Fixed half of a clamp for the head of a hand-held plasma torch.

- Datum: x = 0 at the carrier plate's front face, y = 0 on its centreline.
- Torch heads are round, 24 to 32 across, and stand upright. A 28 mm head has its axis at x = 54; every size must stay on y = 0.
- The loose half is a jaw with a 90° vee, 28 wide and 14 deep to its sharp corner. It is 18 thick and 18 high, and is pulled in by two M5 x 45 screws at y = ±21, at mid-height.
- The carrier offers two M5 screws from behind at y = ±8, reaching 8 past its face. They lie 9 above its lower end, and the clamp's underside is flush with that end. Between them, at the same height, is a 4 mm hole, 5.5 deep, for a dowel 10 long.
- Load: 15 N down at the torch; 31 N sideways if it snags.
- Near the arc: heat, spatter. 1,000 a year.

A round bore would fit only one torch. A 90° vee holds every size on the centreline, touching along two lines. It is 14 mm deep to the flanks' sharp corner: a 32 mm head touches 11.3 mm ahead of that corner and a 24 mm head 8.5 mm, both on the flat flanks and clear of the 5.2 mm root radius. The price is that the axis moves 2.8 mm forward or back at the extremes.

A 26 mm wide stem reaches from the carrier to ears 54 mm wide and 14 mm thick. The jaw's screws thread right through the ears. With the largest torch the jaws stand 17.3 mm apart, and 45 - 18 - 17.3 = 9.7 mm of thread still engages.

The weight makes 15 × 0.054 = 0.8 Nm at the back face, and a snag 31 × 0.054 = 1.7 Nm. Two blind M5 threads hold either: prised over the stem's edge, 21 mm from the farther screw, the snag pulls that screw with about 80 N. A pressed 4 mm dowel fixes the position. At 18 mm high it matches the jaw. Milled 6061, anodised, stands the heat that a moulding wouldn't.

The model, in CadQuery:

```python
"""Torch clamp. The fixed vee for the head of the hand torch, about the torch's axis."""

import math
import cadquery as cq

TORCH_OFFSET = 70                         # the torch's axis, from the rods that the arm's tool carriage slides on; the carrier's front face is HEAD_FRONT + CARRIER_T from them
PRESS = 0.02
HEAD_FRONT = 8
CARRIER_T = 8
TORCH_D, CLAMP_H, CLAMP_SCREW_Y = 28, 18, (-8, 8)
VEE = 14
JAW_W = 54
JAW_SCREW_Y = 21
CLAMP_STEM = 26
JAW_FACE = VEE - TORCH_D / math.sqrt(2)                               # from the torch's axis
PITCH = {2: 0.4, 3: 0.5, 4: 0.7, 5: 0.8, 6: 1, 8: 1.25}


def pointed_hole(origin, d, depth):
    """It ends in the drill's point."""
    return (
        cq.Workplane("XY", origin=origin)
        .polyline([(0, 0), (0, d / 2), (depth, d / 2), (depth, d / 2 - 0.1), (depth + 0.3 * d, 0)])
        .close()
        .revolve(360, (0, 0), (1, 0))
    )


back, ear = HEAD_FRONT + CARRIER_T - TORCH_OFFSET, JAW_FACE - VEE

body = (
    cq.Workplane("XY")
    .polyline([
        (back, CLAMP_STEM / 2), (ear, CLAMP_STEM / 2), (ear, JAW_W / 2), (JAW_FACE, JAW_W / 2), (JAW_FACE, VEE),
        (ear, 0),
        (JAW_FACE, -VEE), (JAW_FACE, -JAW_W / 2), (ear, -JAW_W / 2), (ear, -CLAMP_STEM / 2), (back, -CLAMP_STEM / 2),
    ])
    .close()
    .extrude(CLAMP_H)
)
body = body.edges("|Z and (>Y or <Y)").fillet(2)
body = (
    body.edges("|Z")
    .edges(cq.selectors.BoxSelector((ear - 1, -CLAMP_STEM / 2 - 1, 0), (ear + 1, CLAMP_STEM / 2 + 1, CLAMP_H)))
    .fillet(5.2)
)

jaw_screws = (
    cq.Workplane("YZ", origin=(JAW_FACE, 0, CLAMP_H / 2))
    .pushPoints([(side * JAW_SCREW_Y, 0) for side in (-1, 1)])
    .circle(5 / 2)
    .extrude(-VEE)
)

# A thread at its major diameter; a blind one is drilled deeper.
clamp_screws = (
    cq.Workplane("YZ", origin=(back, 0, CLAMP_H / 2))
    .pushPoints([(y, 0) for y in CLAMP_SCREW_Y])
    .circle(5 / 2)
    .extrude(12)
    .pushPoints([(y, 0) for y in CLAMP_SCREW_Y])
    .circle((5 - PITCH[5]) / 2)
    .extrude(15)
)

result = (
    body.cut(jaw_screws)
    .cut(clamp_screws)
    .cut(pointed_hole((back, 0, CLAMP_H / 2), 4 - PRESS, 5.5))
)
```
